- Keeps a cable bundle, 28 mm across, from touching the fast hollow shaft of a robot joint. One part serves two joints: 1,200 a year.
- Datum: joint axis and the reducer's output face; the shaft lies below it.
- Output: M4 threads, 8 mm deep, at (±25, ±25); centre bore 46 mm in one joint, 59 mm in the other.
- Shafts: 36 and 46 mm bore, starting 2 mm below the face. With their pulleys they end 102.5 and 115 mm below it; the second narrows to 44 mm at its end. Up to 4,790 rpm.
- Above the face: an 85 mm opening; screw heads round it rise to 18 mm. A 2 mm bracket, fixed by two of the M4 × 30 screws, must clear them.
- Load: light side pull from the twisting bundle.
- Some grease.

The sleeve may rub on cables all its life, so it is moulded in acetal, which is slippery and unharmed by grease. At 1,200 a year one mould covers both joints.

The 36 mm shaft sets the tube: 35 mm outside at the flange, tapering 0.55° a side so that it leaves the mould. The gap to the shaft grows from 0.5 mm to 1.5 mm near the free end. A side pull of 10 N moves that end by about 0.3 mm, well inside the gap: the tube bends by under 0.1 mm, and the 2.5 mm flange gives the rest. The bore is still 29.4 mm at its narrowest.

A 45.8 mm ring under the flange centres it in the 46 mm joint, where the gap is small; in the other, the screws do. Four bosses, 23 mm high, lift the bracket 5 mm over the screw heads.

At 112 mm the tube passes the first pulley but ends 3 mm short of the second. There the bundle still has 8 mm of air.

At the free end the bundle has only 0.7 mm of room all round, and as it twists it would chafe on a sharp edge. The bore's edge there is therefore rounded to 1 mm, by the half of the mould that forms the tube's outside, as the core leaves through the flange. The two meet in the bore where the round begins, and that line must be free of flash.

The model, in build123d:

```python
"""Cable sleeve. Keeps the harness off a reducer's fast hollow shaft."""

import math
from collections import namedtuple
from build123d import *

ADD = Mode.ADD
CUT = Mode.SUBTRACT
CENTRE = [(0, 0)]


def both(points):
    """Each point and its twin across y = 0."""
    return [(p[0], side * p[1], *p[2:]) for p in points for side in (1, -1)]


CLEARANCE = {3: 3.4, 4: 4.5, 5: 5.5, 6: 6.6}  # ISO 273 medium
Reducer = namedtuple("Reducer", "size ratio od flange pilot pilot_h out height shaft bore end bolt bolts bolt_pcd out_pcd pulley_pcd")
J2_UNIT = Reducer(32, 50, 142, 27, 115, 9, 110, 45, 46, 36, 35, 5, 12, 132, 100, 41)
SLEEVE_D, SLEEVE_LENGTH, SLEEVE_WALL, SLEEVE_FLANGE, SLEEVE_BOSS, SLEEVE_PITCH = 35, 112, 2, 82, 23, 25
SLEEVE_PILOT, SLEEVE_PILOT_H = J2_UNIT.shaft - 0.2, 1.2  # centres it in the J2 output
SLEEVE_SCREWS = both([(SLEEVE_PITCH, SLEEVE_PITCH), (-SLEEVE_PITCH, SLEEVE_PITCH)])


def polygon(points, radii=()):
    face = Face(Wire.make_polygon(points))
    for point, radius in zip(points, radii):
        if radius:
            face = face.fillet_2d(radius, [face.vertices().sort_by_distance(point)[0]])
    return face


def turned(profile, x=0, y=0, mode=ADD):
    """Revolves corners (r, z) or (r, z, fillet) about an upright axis."""
    section = polygon([(x - p[0], y, p[1]) for p in profile], [p[2] if len(p) > 2 else 0 for p in profile])
    revolve(section, Axis((x, y, 0), (0, 0, 1)), mode=mode)


def cones(d0, d1, z0, z1, points=CENTRE, mode=ADD, on=Plane.XY):
    (z0, d0), (z1, d1) = sorted([(z0, d0), (z1, d1)])
    with Locations(*[on.location * Location((x, y, (z0 + z1) / 2)) for x, y in points]):
        Cone(d0 / 2, d1 / 2, z1 - z0, mode=mode)


def sleeve_radius(z):
    return SLEEVE_D / 2 + z * math.tan(math.radians(0.55))


def sleeve_pilot():
    r = SLEEVE_PILOT / 2
    return revolved([(r - 1.8, 0), (r - 1.7, -SLEEVE_PILOT_H), (r - 0.1, -SLEEVE_PILOT_H), (r, 0)])


def revolved(profile):
    with BuildPart() as piece:
        turned(profile)
    return piece.part


tip, flange = sleeve_radius(-SLEEVE_LENGTH), SLEEVE_WALL + 0.5
with BuildPart() as sleeve:
    turned([(tip - SLEEVE_WALL + 0.3, -SLEEVE_LENGTH, 1), (tip, -SLEEVE_LENGTH), (SLEEVE_D / 2, 0), (SLEEVE_FLANGE / 2, 0), (SLEEVE_FLANGE / 2, flange), (sleeve_radius(flange) - SLEEVE_WALL + 0.3, flange, 2)])
    add(sleeve_pilot())
    cones(10, 9, flange, SLEEVE_BOSS, SLEEVE_SCREWS)
    cones(CLEARANCE[4], CLEARANCE[4] + 0.5, 0, SLEEVE_BOSS, SLEEVE_SCREWS, CUT)

result = sleeve.part
```
